On a contrabass clarinet, one pad must close when a finger on a neighbouring rod rises. A small lever reverses the motion.

Datum: the lever's hinge axis, with x up the body and y away from it.
- The hinge is a 5 mm tube. The wood's surface lies at y = −8.
- The pad's cup is 32 mm across, centred at x = −31. When shut, its flat top lies at y = −6. The flat is 9.2 mm across; round it the crown slopes down.
- At rest the cup stands open by 13.3°.
- The lifting finger's top lies at x = 17, y = 0.9 at rest. A 0.5 mm strip of cork goes between it and the lever.
- A leaf spring on the wood pushes outward at x = −10. Its top lies at y = −4.6 at rest, and it must hold the cup open.
- A hard press gives 10 N at the tail.

20 a year.

All contacts lie in one plane, so the lever can be a flat profile: 2.5 mm nickel silver plate, laser cut, then brazed to its hinge tube and cup and silver-plated.

The cup's arm is drawn swung up by 13.3°, which lifts the pad's centre about 7 mm. It runs 9 mm to each side of that centre. The inner 4.6 mm to each side lie on the flat of the cup and are brazed there; the rest stands just clear of the sloping crown. The tail's underside lies 0.5 mm above the finger, to leave room for the cork. A short leg at x = −10 reaches down to the leaf spring.

The arms are 4 mm deep. With 10 N at the tail the pad pushes back with 10 × 17 / 31 = 5.5 N, and the cup's arm sees about 22 MPa beside the hub. The hub is 7.5 mm across with a 5.1 mm hole, a brazing gap of 0.05 mm all round.

The part in CadQuery (millimetres):

```python
"""Rocker. Carries a cup below its pivot; a finger lifts its tail."""

from math import atan2, cos, degrees, radians, tan
import cadquery as cq

BODY_R = 26
SEAT = 21
GAP = 0.05
LANE = 38
POST_H = 12
ROD_D = 5
ARM_T = 2.5
ARM_W = 4
HUB_D = 7.5
STRIP_T = 0.5
CUP_H = 7
CUP_TOP = SEAT + CUP_H
SPOT = 22
ROCK = SPOT + POST_H
ROCKER_CUP = 31
ROCKER_TAIL = 17
ROCKER_TRAVEL = 13.3
LEAF_T = 0.3
LEAF_ANGLE = 7


def bar(*points, width=ARM_W):
    """Makes a round-ended bar from point to point."""
    body = cq.Workplane("XY")
    for a, b in zip(points, points[1:]):
        a, b = cq.Vector(a), cq.Vector(b)
        middle, run = (a + b) / 2, b - a
        body = body.union(
            cq.Workplane("XY", origin=(middle.x, middle.y, -ARM_T / 2))
            .slot2D(run.Length + width, width, degrees(atan2(run.y, run.x)))
            .extrude(ARM_T)
        )
    return body


ROCKER_CORK = LANE * cos(radians(30)) + ARM_W / 2 - ROCK  # where the finger lies under the rocker's tail

level, tail = CUP_TOP + ARM_W / 2 - ROCK, ROCKER_CORK + STRIP_T + ARM_W / 2
tilt = cq.Location((0, 0, 0), (0, 0, 1), -ROCKER_TRAVEL)
cup = [(tilt * cq.Location((x, level, 0))).toTuple()[0] for x in (-ROCKER_CUP - 9, -ROCKER_CUP + 9)]

lever = (
    bar(*cup, (0, 0), (9, tail), (ROCKER_TAIL + 4, tail))
    .union(
        bar((-10, 0), (-10, BODY_R + LEAF_T + 25 * tan(radians(LEAF_ANGLE)) + 1.5 - ROCK), width=3)
    )  # bears on the leaf spring
    .union(cq.Workplane("XY", origin=(0, 0, -ARM_T / 2)).circle(HUB_D / 2).extrude(ARM_T))
)

# a hub with a brazing gap round its rod
result = lever.cut(
    cq.Workplane("XY", origin=(0, 0, -ARM_T)).circle(ROD_D / 2 + GAP).extrude(2 * ARM_T)
)
```
